- What it does: 60 of these make the three toothed cores of a hybrid stepper rotor, 15, 30 and 15 sheets thick. The outer cores are 7.5 mm long.
- The motor makes 200 steps a turn with two phases.
- The middle core must stand half a tooth pitch off the outer two. One sheet should serve all three.
- Around it: a stator bore of 25.14 mm with tooth tips 0.55 mm wide. The rotor may run up to 0.064 mm off centre and must not touch.
- Inside it: a shaft with a 5.2 mm knurl, on which the cores are pressed and which passes on 0.63 N m.
- Between the cores: magnet discs, 22 mm outside and 5.3 mm inside, whose flux enters through the flat faces.
- Flux in the teeth changes at up to 2,670 Hz.
- Yearly need: 1.2 million.

Two hundred steps with two phases means 50 teeth. The diameter is 25.0 mm: a gap of 0.07 mm, which just clears the 0.064 mm of eccentricity. No die holds that over a stack, so the sheet is stamped with 0.05 mm extra on the tooth tips, and the finished rotor is ground.

The material is electrical steel M400-50A, 0.5 mm thick, with bonding varnish that bakes each core into one pack.

Teeth are 0.55 mm wide at the tip, like the stator's, and widen to 0.95 mm at the root, 0.7 mm down.

Four 2 mm holes on a radius of 8.5 mm take the pins of the stacking and pressing tools. They also solve the half pitch: a quarter turn is 12.5 teeth, so the middle core is simply set one hole further round. The holes cost 12.6 of the magnet's 358 mm² of face, or 3.5%.

The 5.11 mm bore leaves 0.09 mm of interference on the knurl.

The model, in FreeCAD:

```python
"""Rotor sheet, drawn as ground. The die leaves 0.05 more on the tooth tips: 25.1 across."""

import FreeCAD as App
import Part
from FreeCAD import Vector
from math import cos, radians, sin

SHEET_T = 0.5
TOOTH_TIP = 0.55
ROTOR_BORE = 5.11
ROTOR_D = 25.0
ROTOR_TEETH = 50
ROTOR_TOOTH_DEPTH, ROTOR_TOOTH_ROOT = 0.7, 0.95
INDEX_HOLES, INDEX_R, INDEX_D = 4, 8.5, 2.0  # for the pins of the stacking and pressing tools


def polar(r, angle):
    return r * cos(radians(angle)), r * sin(radians(angle))


def turned(point, angle):
    (x, y), (c, s) = point, polar(1, angle)
    return x * c - y * s, x * s + y * c


def tooth(angle, tip_r, root_r, tip, root):
    """The four corners of a tooth, counter-clockwise."""
    on = lambda r, y: turned(((r * r - y * y) ** 0.5, y), angle)
    return [on(root_r, -root / 2), on(tip_r, -tip / 2), on(tip_r, tip / 2), on(root_r, root / 2)]


def rotor_rim(stock=0.0):
    return [p for k in range(ROTOR_TEETH) for p in tooth(k * 360 / ROTOR_TEETH, ROTOR_D / 2 + stock, ROTOR_D / 2 - ROTOR_TOOTH_DEPTH, TOOTH_TIP, ROTOR_TOOTH_ROOT)]


# insulated on both faces by its bonding varnish
rim = [Vector(x, y, 0) for x, y in rotor_rim()]
sheet = Part.Face(Part.makePolygon(rim + rim[:1])).extrude(Vector(0, 0, SHEET_T))

holes = [Part.makeCylinder(ROTOR_BORE / 2, SHEET_T)]
for k in range(INDEX_HOLES):
    x, y = polar(INDEX_R, k * 360 / INDEX_HOLES)
    holes.append(Part.makeCylinder(INDEX_D / 2, SHEET_T, Vector(x, y, 0)))

result = sheet.cut(holes)
Part.show(result)
```
